Regulated air at 6 bar reaches this block by one 6 mm tube and has to feed four 4 mm tubes: to a main valve, two push buttons and a reservoir. The block lies on a flat deck in a control box and is held by two M5 screws from behind, 22 mm apart one above the other, which reach 9.5 mm past the deck. The deck's lower edge is 18.5 mm below their midpoint. The supply arrives from the left, seen from behind. Three tubes leave toward the front and the reservoir's leaves upward. The fittings are bought: G1/8 with a 6 mm thread for the supply, M5 with 4 mm threads and bodies about 10 mm across for the rest. Ten are needed a year.

Four branches from one supply could be a chain of tees, but each adds joints that may leak. One drilled block is simpler: 85 x 32 x 20 mm, milled from 6061, which is light and taps well.

A 6 mm gallery runs in from the left end, behind the G1/8 port. It is 58 mm deep and stops at the last outlet, so it needs no plug. At mid-thickness it keeps 7 mm of metal in front and behind, ample for 6 bar.

The three front M5 ports are 18 mm apart, which leaves 8 mm between fitting bodies for fingers and a spanner. The fourth port enters from the top edge. The mounting threads lie at the right, beyond the gallery's end, and are blind at 14 mm, so the screws can't open an air path.

The part in FreeCAD (millimetres):

```python
"""Manifold. Shares the regulated air among the main valve, the two open buttons and the reservoir. y = 0 lies on the deck."""

import FreeCAD as App
import Part
from FreeCAD import Vector

BUTTON_X = 150
CLOSE_BUTTON = (BUTTON_X, 26.5)
PORT_H = 10
MANIFOLD_L, MANIFOLD_H, MANIFOLD_T, MANIFOLD = 85, 32, 20, (92.5, -44.5)
MANIFOLD_SCREWS = [(126, MANIFOLD[1] + dz) for dz in (-11, 11)]
MAIN_VALVE = (88, CLOSE_BUTTON[1])
MANIFOLD_PORTS = [MAIN_VALVE[0] + dx for dx in (-18, 0, 18)]
GALLERY_D, GALLERY_L, PORT_TAP_DEPTH, MOUNT_TAP_DEPTH, MOUNT_DRILL_DEPTH = 6, 58, 5.5, 11, 14
TAP_DRILL = {3: 2.5, 4: 3.3, 5: 4.2, 6: 5, 8: 6.8}
G18 = 9.73
G18_DRILL = 8.8
G18_TAP_DEPTH = 8
G18_DRILL_DEPTH = 11
X, Y, Z = Vector(1, 0, 0), Vector(0, 1, 0), Vector(0, 0, 1)


def tapped_hole(origin, direction, drill_d, thread_d, tap_depth, drill_depth):
    """The cutter for a tapped hole that runs from origin into the block along direction."""
    drill = Part.makeCylinder(drill_d / 2, drill_depth, origin, direction)
    thread = Part.makeCylinder(thread_d / 2, tap_depth, origin, direction)
    return drill.fuse(thread)


block = Part.makeBox(MANIFOLD_L, MANIFOLD_T, MANIFOLD_H, Vector(-MANIFOLD_L / 2, 0, -MANIFOLD_H / 2))

inlet = Vector(-MANIFOLD_L / 2, PORT_H, 0)
block = block.cut(tapped_hole(inlet, X, G18_DRILL, G18, G18_TAP_DEPTH, G18_DRILL_DEPTH))  # G1/8
block = block.cut(Part.makeCylinder(GALLERY_D / 2, GALLERY_L, inlet, X))

for x in MANIFOLD_PORTS:
    port = Vector(x - MANIFOLD[0], MANIFOLD_T, 0)
    block = block.cut(tapped_hole(port, -Y, TAP_DRILL[5], 5, PORT_TAP_DEPTH, MANIFOLD_T - PORT_H))  # M5

port = Vector(MAIN_VALVE[0] - MANIFOLD[0], PORT_H, MANIFOLD_H / 2)
block = block.cut(tapped_hole(port, -Z, TAP_DRILL[5], 5, PORT_TAP_DEPTH, MANIFOLD_H / 2))  # M5

for x, z in MANIFOLD_SCREWS:
    screw = Vector(x - MANIFOLD[0], 0, z - MANIFOLD[1])
    block = block.cut(tapped_hole(screw, Y, TAP_DRILL[5], 5, MOUNT_TAP_DEPTH, MOUNT_DRILL_DEPTH))  # M5

result = block.removeSplitter()
Part.show(result)
```
